- One plate joins four things at the back of a servo motor: housing, brake, rear bearing and encoder.
- Datum: the housing's rear face, z = 0, positive rearward; angles seen from the rear.
- Housing: 80 square, each corner grooved 14 x 14 for the motor's mounting screws; bore 76, M4 threads on an 84 circle at 58.5 degrees and every 90; watertight.
- Brake: 68 across, its back at z = 0, M3 threads on a 57 circle at 30, 150 and 270 degrees. It reacts 5.6 N m.
- Bearing 35 x 11, from z = 1 to 12. It must slide but not creep round; it carries 114 N. A wave washer, 1.7 high when fitted, pushes it forward with 60 N.
- Encoder bracket: seat at z = 15.7 within 0.05, pilot 23.9, M2.5 screws on a 47 circle at 45 degrees.
- Cover: seat at z = 6, bore 69, M3 screws on the 84 circle at 31.5 degrees; pockets 2 deep over the housing screws' heads, which reach z = 7; watertight.
- 100 °C; 10,000 a year.

The main seats are concentric, so the plate is die-cast in A380 and turned from both sides, with the bearing seat, brake register and spigots held to one axis.

The front spigot does two jobs. Outside it fits the housing at 75.97 mm and carries an O-ring; inside it is bored to 68.15 mm as the brake's register. Under the O-ring groove 2.7 mm of wall is left.

The bearing seat is 35.016 mm, free enough to slide. A groove at the bearing's middle takes an O-ring that grips the outer ring against creep. The wave washer rests on a 2 mm lip, whose 24 mm bore also centres the encoder bracket. Four lugs beside the boss are tapped M2.5, 7 mm deep.

The web is 4 mm thick under the brake's screw heads. The housing screws sit in reliefs, 3 mm above the joint.

The part in CadQuery (millimetres):

```python
"""Rear plate. Here z runs rearward from the motor's mounting face: the housing's rear face, z = 0 in the brief, lies at HOUSING_END, 129."""

import math
import cadquery as cq

FRAME = 80
HALF = FRAME / 2
GROOVE_WALL, GROOVE_R = 26, 7.5  # corner grooves, which clear the mounting screws
EDGE_R = 4
HOUSING_END = 129
PLATE_END = 135
COVER_END = 155
TIE_PCD, TIE_ANGLE, COVER_ANGLE = 84, 58.5, 31.5  # two pinwheels of four screws
RELIEF_SIDE, RELIEF_FLOOR, RELIEF_R = 16.5, 30.4, 5  # room for the rear screw heads
TIE_SEAT = 132
STOCK, DRAFT, CORE_DRAFT = 0.5, 1.5, 3  # die castings: machining stock, outer and inner draft
CLEAR = {2.5: 2.9, 3: 3.4, 4: 4.5}  # clearance holes
TAP_DRILL = {2.5: 2.05, 3: 2.5, 4: 3.3, 5: 4.2}
STATOR_BORE = 76
COVER_BORE = 69
SPIGOT_H, SPIGOT_PLAY, LEAD_IN = 4.5, 0.03, 0.5
RING_GROOVE_W = 2
RING_GROOVE_DEEP = 1.2
RING_LAND = 1
REAR_BEARING, REAR_Z = (15, 35, 11), 130  # 6202, floating
REAR_SEAT, CREEP_GROOVE = REAR_BEARING[1] + 0.016, 37.5  # 35 G6: the ring slides, and an O-ring keeps it from creeping round
REAR_END = REAR_Z + REAR_BEARING[2]
CREEP_Z = (REAR_Z + REAR_END) / 2
WAVE_H = 1.7
REAR_FLOOR = REAR_END + WAVE_H
REAR_BOSS_D, REAR_BOSS_END, REAR_LIP_D = 42, REAR_FLOOR + 2, 24
WEB_END, WEB_D = 133, 63.6
BRAKE_D = 68
BRAKE_PLAY = 0.15
BRAKE_PCD = 57
BRAKE_MOUNT_ANGLE = 30
POST_PCD = 47
POST_D = 6
POST_THREAD = 7
POST_DRILL = 9


def tan(degrees):
    return math.tan(math.radians(degrees))


def level(z):
    return cq.Workplane("XY", origin=(0, 0, z))


def revolved(points):
    """A closed half section (r, z), revolved about the z axis. A third number rounds that corner."""
    outline = cq.Sketch().polygon([p[:2] for p in [*points, points[0]]])
    for x, y, radius in [p for p in points if len(p) == 3]:
        outline = outline.reset().vertices(cq.selectors.NearestToPointSelector((x, y, 0))).fillet(radius)
    return cq.Workplane("XZ").placeSketch(outline.reset()).revolve(360, (0, 0, 0), (0, 1, 0))


def tapped(size, thread, drill):
    """A blind tapped hole from z = 0 down, with the drill's point."""
    core = TAP_DRILL[size] / 2
    return revolved([(0, 0), (size / 2, 0), (size / 2, -thread), (core, -thread), (core, -drill), (0, -drill - 0.6 * core)])


def spigot(bore, root, way):
    """Half section of a spigot with its O-ring groove, from the root to the tip."""
    r, floor = (bore - SPIGOT_PLAY) / 2, bore / 2 - RING_GROOVE_DEEP
    steps = [(r, 0), (r, RING_LAND), (floor, RING_LAND), (floor, RING_LAND + RING_GROOVE_W), (r, RING_LAND + RING_GROOVE_W),
             (r, SPIGOT_H - LEAD_IN), (r - LEAD_IN, SPIGOT_H)]
    return [(x, root + way * z) for x, z in steps]


def frame_outline(edge_r):
    groove = 2 * (HALF - GROOVE_WALL)
    inner = cq.selectors.BoxSelector((-GROOVE_WALL - 1, -GROOVE_WALL - 1, -1), (GROOVE_WALL + 1, GROOVE_WALL + 1, 1))
    return (
        cq.Sketch()
        .rect(FRAME, FRAME)
        .push([(HALF, HALF), (-HALF, HALF), (-HALF, -HALF), (HALF, -HALF)])
        .rect(groove, groove, mode="s")
        .reset()
        .vertices(inner)
        .fillet(GROOVE_R)
        .reset()
        .vertices(">X or <X or >Y or <Y")
        .fillet(edge_r)
        .reset()
    )


def reliefs(z0, z1):
    """Room for the pinwheel of tie screw heads: its floor lies at z0 and it opens toward z1."""
    size = 16
    x, y = RELIEF_SIDE + size / 2, RELIEF_FLOOR + size / 2
    rooms = (
        cq.Sketch()
        .push([(x, y), (-y, x), (-x, -y), (y, -x)])
        .rect(size, size)
        .reset()
        .vertices()
        .fillet(RELIEF_R)
        .reset()
    )
    return level(z0).placeSketch(rooms).extrude(z1 - z0, taper=-CORE_DRAFT)


def plate_casting():
    parting, back, rim = HOUSING_END - STOCK, PLATE_END + STOCK, HOUSING_END - SPIGOT_H - STOCK
    boss_end, seat = REAR_BOSS_END + STOCK, REAR_BEARING[1] / 2
    web_pocket = revolved([(REAR_BOSS_D / 2 + (boss_end - WEB_END) * tan(2), WEB_END, 1), (WEB_D / 2, WEB_END, 0.5),
                           (WEB_D / 2 + (boss_end - WEB_END) * tan(CORE_DRAFT), boss_end), (REAR_BOSS_D / 2, boss_end)])
    # lugs for the encoder's screws
    lugs = (
        level(WEB_END)
        .polarArray(POST_PCD / 2 - 2, 45, 360, 4)
        .slot2D(4 + POST_D + 1, POST_D + 1)
        .extrude(boss_end - WEB_END, taper=2)
    )
    core = revolved([(0, parting), (seat - 0.3, parting), (seat - 0.95, REAR_FLOOR - STOCK, 0.8), (REAR_LIP_D / 2 - 0.4, REAR_FLOOR - STOCK),
                     (REAR_LIP_D / 2 - 0.7, boss_end), (0, boss_end)])
    return (
        level(parting)
        .placeSketch(frame_outline(EDGE_R))
        .extrude(back - parting, taper=DRAFT)
        .cut(reliefs(TIE_SEAT, back))
        .union(revolved([(STATOR_BORE / 2 + 0.7, parting), (STATOR_BORE / 2 + 0.4, rim), (BRAKE_D / 2 - 0.3, rim), (BRAKE_D / 2 - 0.6, parting)]))
        .union(level(back).circle(COVER_BORE / 2 + 1.2 * STOCK).extrude(SPIGOT_H, taper=CORE_DRAFT))
        .union(level(WEB_END).circle(REAR_BOSS_D / 2 + 2).extrude(boss_end - WEB_END))
        .cut(web_pocket)
        .union(lugs)
        .cut(core)
    )


def plate_bore():
    """Half section of the brake's register and the bearing seat, from the motor side."""
    register, seat, mouth = (BRAKE_D + BRAKE_PLAY) / 2, REAR_SEAT / 2, HOUSING_END - SPIGOT_H
    return [(register + 0.8, mouth), (register, mouth + 0.8), (register, HOUSING_END),
            (seat + 0.4, HOUSING_END), (seat, HOUSING_END + 0.4), (seat, REAR_FLOOR), (REAR_LIP_D / 2, REAR_FLOOR), (REAR_LIP_D / 2, REAR_BOSS_END)]


rim = spigot(COVER_BORE, PLATE_END, 1)
plate = (
    plate_casting()
    .cut(revolved([(0, 0), (FRAME, 0), (FRAME, HOUSING_END), *spigot(STATOR_BORE, HOUSING_END, -1), *plate_bore(), (0, REAR_BOSS_END)]))
    .cut(revolved([(0, REAR_BOSS_END), (WEB_D / 2 - 2, REAR_BOSS_END), (WEB_D / 2 - 2, rim[-1][1]), *rim[::-1], (FRAME, PLATE_END),
                   (FRAME, COVER_END), (0, COVER_END)]))
    .cut(level(CREEP_Z - RING_GROOVE_W / 2).circle(CREEP_GROOVE / 2).extrude(RING_GROOVE_W))
)
for d, pcd, start, count in ((CLEAR[4], TIE_PCD, TIE_ANGLE, 4), (3, TIE_PCD, COVER_ANGLE, 4), (CLEAR[3], BRAKE_PCD, BRAKE_MOUNT_ANGLE, 3)):
    plate = plate.cut(level(HOUSING_END).polarArray(pcd / 2, start, 360, count).circle(d / 2).extrude(PLATE_END - HOUSING_END))

post_hole = tapped(2.5, POST_THREAD, POST_DRILL).val()
plate = plate.cut(level(REAR_BOSS_END).polarArray(POST_PCD / 2, 45, 360, 4).eachpoint(lambda loc: post_hole.moved(loc), True))

result = plate
```
